- Hangs in the filler of a generator's petrol tank and keeps grit over 0.25 mm out while someone pours from a can.
- Datum: the tank's top face, on the filler's axis.
- The tank's opening is 40 mm across. Above it, the neck's mouth lets 48 mm pass, and the closed cap's underside is 4 mm above the datum.
- The tank's floor is 98 mm below.
- The person pouring must see where to stop: 8 mm below the datum, which leaves 0.5 litre of air.
- Air must get out of the tank while fuel runs in.
- It is lifted out by hand for cleaning, and lies in petrol for years.
- Quantity: 50,000 a year.

Nylon withstands petrol, so a PA6 cage is moulded round a sleeve of nylon gauze with a 0.25 mm mesh. The collar, the ribs and a lip on the floor grip the gauze without a separate joint. Without the lip, the gauze's lower edge only butts on the floor between the ribs, on a ring 0.2 mm wide, where it can come away and let grit past. So the lip stands inside the gauze, 3 mm high and 1.5 mm thick, and its nylon soaks into that edge. The core still draws out.

The cage hangs by a 46 mm flange, which passes the 48 mm mouth and can't fall through the 40 mm opening. Six feet hold the flange 1 mm off the tank, and air escapes under it. Its top is 2.5 mm above the tank, clear of the cap.

Below the flange is a closed collar. Its lower edge lies 8 mm under the tank's top face and is the fill mark. From there to the solid floor, six ribs hold the gauze, which leaves about 37 cm² open above the lip. At 10 litres a minute the fuel passes it at only 4.5 cm/s.

The cage is 60 mm long and narrows from 17 to 14.5 mm inside radius, so the core draws out and the strainer lifts out easily.

The model, in CadQuery:

```python
"""Strainer. A cage moulded onto the gauze. Air leaves between the feet of its flange; the collar's edge is the fill mark, with 0.5 litre of room above it.
z = 0 is the flange's top, 2.5 mm above the tank's top face, and z points down into the tank."""

import cadquery as cq

FILLER_D = 40
STRAINER_H, STRAINER_RADII, STRAINER_WALL, STRAINER_FEET, FILL_MARK, GAUZE_T = 60, (17, 14.5), 1.5, 2.5, 10.5, 0.2
LIP_H = 3


def turned(*profile):
    """A round body about z from (radius, z) points."""
    return cq.Workplane("XZ").polyline(profile).close().revolve(360, (0, 0, 0), (0, 1, 0))


def strainer_cone(out, start, end):
    """The strainer's taper between two depths, out from its inside."""
    r0, r1 = (STRAINER_RADII[0] + out + (STRAINER_RADII[1] - STRAINER_RADII[0]) * z / STRAINER_H for z in (start, end))
    return turned((0, start), (r0, start), (r1, end), (0, end))


rim, floor = FILLER_D / 2 + 3, STRAINER_H - STRAINER_WALL
ribs = (
    cq.Workplane("XY")
    .polarArray(STRAINER_RADII[0], 0, 360, 6)
    .rect(8, 3.2)
    .extrude(STRAINER_H, taper=0.6)
    .intersect(turned((0, 0), (FILLER_D / 2 - 0.3, 0), (STRAINER_RADII[1] + STRAINER_WALL, STRAINER_H), (0, STRAINER_H)))
)
feet = cq.Workplane("XY").polarArray(rim - 3, 0, 360, 6).rect(5, 3.4).extrude(STRAINER_FEET)
flange = cq.Workplane("XY").circle(rim).extrude(STRAINER_WALL)
lip = strainer_cone(0, floor - LIP_H, floor).cut(strainer_cone(-STRAINER_WALL, floor - LIP_H, floor))  # holds the gauze's lower edge from inside

result = (
    ribs.union(feet)
    .union(flange)
    .union(strainer_cone(STRAINER_WALL, 0, FILL_MARK))
    .union(strainer_cone(GAUZE_T, floor, STRAINER_H))
    .cut(strainer_cone(0, 0, floor))
    .cut(strainer_cone(GAUZE_T, FILL_MARK / 2, floor))
    .union(lip)
)
```
